Please design the hood over the head of a desktop laser marker. Heights count from the head's underside, y from the column's back, forward negative.

It slides from the front onto a floor whose top is 9.5 up. Along each side the floor has a 45 degree dovetail, 2.5 high, 106.4 over both lips. No screws may show on the sides. The rear panel meets it at y 62, with M2.5 screws at x ±47, 102.5 up. The front panel's inner face stands at y -288 to 31 up, then leans back 24 degrees. Both panels are 110 wide and 108 high with 11 mm upper corners, and the hood should be flush with them.

The parts inside are up to 104 wide and reach 103 up. A USB type B socket faces left at y -155, 56.6 up. Cooling air enters through the sides and leaves by 2,100 mm² at the rear; fingers must stay out. People lean on the roof with 50 N. Yearly need: 2,000.

An extruded U in 6063 suits this hood, because everything that holds it runs its full length. The lower edges turn in by 1.7 at 45 degrees and catch 1.4 under each lip of the dovetail, so the hood can't lift and needs no side screws. A rib in each upper corner takes the rear panel's M2.5 screw, which stops it sliding. The front end is cut to the panel's 24 degree slope.

Walls are 1.5, which leaves 107 inside for parts 104 wide. If a hand loads 100 mm of the roof as a simple beam, the stress is (50 x 107/4)/(100 x 1.5²/6) = 36 MPa, far below yield.

Each side has three groups of six slots, 40 long, and a rounded group of eight near the nose. All are 3 wide, too narrow for a finger. Together they open about 6,000 mm², nearly three times the rear outlet, so they hardly throttle the air. The left side also has a 13 x 12 window for the USB plug.

The model, in build123d:

```python
"""Cover."""

import math
from typing import NamedTuple
from build123d import *

FOOT_H = 3
STROKE = 120
ANCHOR_Z = 72
MOTOR_L = 51
NUT_BLOCK_H = 8
INNER_H = 168
INNER_Z = ANCHOR_Z + FOOT_H + MOTOR_L + NUT_BLOCK_H + STROKE
SADDLE_T = 12
SADDLE_SINK = 2
SPINDLE_D = 6
HEAD_Z = INNER_Z + INNER_H + SADDLE_T - SADDLE_SINK
HEAD_W, HEAD_H, HEAD_FRONT, HEAD_REAR = 110, 108, -292, 66
HEAD_TOP_R, HEAD_LOW_R = 11, 5.5
FLOOR_T, PANEL_T, COVER_T = 9.5, 4, 1.5  # the cover's wall
SEAM_R = 0.4
FLOOR_FRONT, FLOOR_REAR = HEAD_FRONT + PANEL_T, HEAD_REAR - PANEL_T
KNEE_H, NOSE_ANGLE, KNEE_R = 32, 24, 5
NOSE_SLOPE = math.tan(math.radians(NOSE_ANGLE))
PANEL_SCREW_X, PANEL_SCREW_LOW, PANEL_SCREW_HIGH = 47, 6, 102.5
PORT_D = 6.5
DOVETAIL_H = 2.5
DOVETAIL_LAND = 0.4
VENT_W, VENT_L, VENT_PITCH, VENT_ROWS = 3, 40, 8.2, 6
VENT_CENTRE, VENT_GROUP_PITCH, VENT_GROUPS = (-67.5, 66.5), 57, 3
NOSE_VENT_CENTRE, NOSE_VENT_LENGTHS = (-229, 54.5), (30, 35, 39, 44, 44, 39, 35, 30)
USB_Y, USB_W, USB_H = -155, 13, 12  # window for USB type B
CELL_THREAD = 16
LENS_THREAD = 52
RING_THREAD = 60
BOARD_T = 1.6
PILLAR_H = 40
PITCH = {2: 0.4, 2.5: 0.45, 3: 0.5, 4: 0.7, 5: 0.8, SPINDLE_D: 0.75, CELL_THREAD: 0.5, LENS_THREAD: 1, RING_THREAD: 0.75}
DOME = "ISO7380"
RIGHT = (1, 0, 0)
REAR = (0, 1, 0)
SIDES = (-1, 1)
ABOVE = (Align.CENTER, Align.CENTER, Align.MIN)


def facing(point, way, x_way=None):
    """A place whose z axis points the given way."""
    return Plane(point, x_dir=x_way or (REAR if way[0] else RIGHT), z_dir=way).location


HEAD = Pos(0, 0, HEAD_Z)
REAR_PANEL = HEAD * Pos(0, HEAD_REAR, 0)


class Screws(NamedTuple):
    standard: str
    d: float
    length: float
    seats: list
    spare: float = 2  # in a blind hole, the pitches that the tap runs past the tip, and the drill past the tap


def seats(place, way, points):
    """Screw seats at points of a place, with the heads looking one way."""
    return [place * facing(point, way) for point in points]


REAR_SCREWS = Screws(DOME, 2.5, 10, seats(REAR_PANEL, REAR, [(side * PANEL_SCREW_X, 0, z) for side in SIDES for z in (PANEL_SCREW_LOW, PANEL_SCREW_HIGH)]))


def within(place, spots):
    """Places of the product, as the piece that stands at place sees them."""
    return Locations(*[place.inverse() * spot for spot in spots])


def round_bar(d, z0, z1, mode=Mode.ADD):
    """A cylinder on the z axis."""
    with Locations((0, 0, z0)):
        Cylinder(d / 2, z1 - z0, align=ABOVE, mode=mode)


def bore(d, z0, z1):
    round_bar(d, z0, z1, Mode.SUBTRACT)


def thread_depth(screws):
    """From the seat to the end of a blind thread."""
    return screws.length + screws.spare * PITCH[screws.d]


def tapped_holes(screws, place, through=0):
    """Threads for the screws: blind, with the tap drill's extra depth, or through to that depth under the seat."""
    pitch = PITCH[screws.d]
    with within(place, screws.seats):
        bore(screws.d, -(through or thread_depth(screws)), 0)
        if not through:
            bore(screws.d - pitch, -thread_depth(screws) - screws.spare * pitch, 0)


def head_section(y, low=0, high=HEAD_H):
    """The head's outline across, at y, between two heights; it extrudes toward the nose."""
    with BuildSketch(Plane.XZ.offset(-y)) as section:
        Rectangle(HEAD_W, HEAD_H, align=(Align.CENTER, Align.MIN))
        fillet(section.vertices().group_by(Axis.Y)[-1], HEAD_TOP_R)
        fillet(section.vertices().group_by(Axis.Y)[0], HEAD_LOW_R)
        with Locations((0, low)):
            Rectangle(2 * HEAD_W, high - low, align=(Align.CENTER, Align.MIN), mode=Mode.INTERSECT)
        if seam := section.vertices().filter_by(lambda corner: math.isclose(corner.Y, FLOOR_T)):
            fillet(seam, SEAM_R)
    return section.sketch


def behind_nose(y, inset):
    """Seen from the side: all that lies more than inset behind the bent nose whose foot stands at y."""
    knee = KNEE_H - inset * math.tan(math.radians(NOSE_ANGLE / 2))
    top, end = HEAD_H + 1, y + HEAD_REAR - HEAD_FRONT
    with BuildSketch(Plane.YZ) as side:
        Polygon((y + inset, -1), (end, -1), (end, top), (y + inset + (top - knee) * NOSE_SLOPE, top), (y + inset, knee), align=None)
        fillet(side.vertices().group_by(Axis.Y)[1], KNEE_R + PANEL_T - inset)
    return side.sketch


def dovetail(half, blunt):
    """Corners of the 45 degree dovetail on top of the floor: half wide at its lip, and blunted so much at its root."""
    root, top = half - DOVETAIL_H + DOVETAIL_LAND + blunt, FLOOR_T + DOVETAIL_H
    side = [(root, z) for z in sorted({FLOOR_T, FLOOR_T + blunt})] + [(half, top - DOVETAIL_LAND), (half, top)]
    return side + [(-x, z) for x, z in reversed(side)]


length = FLOOR_REAR - FLOOR_FRONT
with BuildPart() as cover:
    extrude(head_section(FLOOR_REAR, low=FLOOR_T), length)
    with BuildSketch(Plane.XZ.offset(-FLOOR_REAR)) as room:
        with Locations((0, HEAD_H - COVER_T)):
            Rectangle(HEAD_W - 2 * COVER_T, HEAD_H - COVER_T - FLOOR_T - DOVETAIL_H, align=(Align.CENTER, Align.MAX))
        fillet(room.vertices().group_by(Axis.Y)[-1], HEAD_TOP_R - COVER_T)
        Polygon(*dovetail(HEAD_W / 2 - COVER_T, DOVETAIL_LAND), align=None)
        for side in SIDES:  # a rib for the rear screw runs along each upper corner
            with Locations(Pos(side * PANEL_SCREW_X, PANEL_SCREW_HIGH) * Rot(0, 0, 90 - side * 30) * Pos(PORT_D / 2, 0)):
                SlotCenterToCenter(PORT_D, PORT_D, mode=Mode.SUBTRACT)
    extrude(amount=length, mode=Mode.SUBTRACT)
    extrude(behind_nose(HEAD_FRONT, PANEL_T), HEAD_W, both=True, mode=Mode.INTERSECT)
    with BuildSketch(Plane.YZ):  # vents
        with Locations(VENT_CENTRE), GridLocations(VENT_GROUP_PITCH, VENT_PITCH, VENT_GROUPS, VENT_ROWS):
            SlotOverall(VENT_L, VENT_W)
        for row, slot in enumerate(NOSE_VENT_LENGTHS):
            with Locations(NOSE_VENT_CENTRE), Locations((0, (row - (len(NOSE_VENT_LENGTHS) - 1) / 2) * VENT_PITCH)):
                SlotOverall(slot, VENT_W)
    extrude(amount=HEAD_W, both=True, mode=Mode.SUBTRACT)
    with BuildSketch(Plane.YZ):
        with Locations((USB_Y, FLOOR_T + PILLAR_H + BOARD_T + USB_H / 2 - 0.5)):
            RectangleRounded(USB_W, USB_H, 1.5)
    extrude(amount=-HEAD_W, mode=Mode.SUBTRACT)
    tapped_holes(REAR_SCREWS, HEAD)

result = cover.part
```
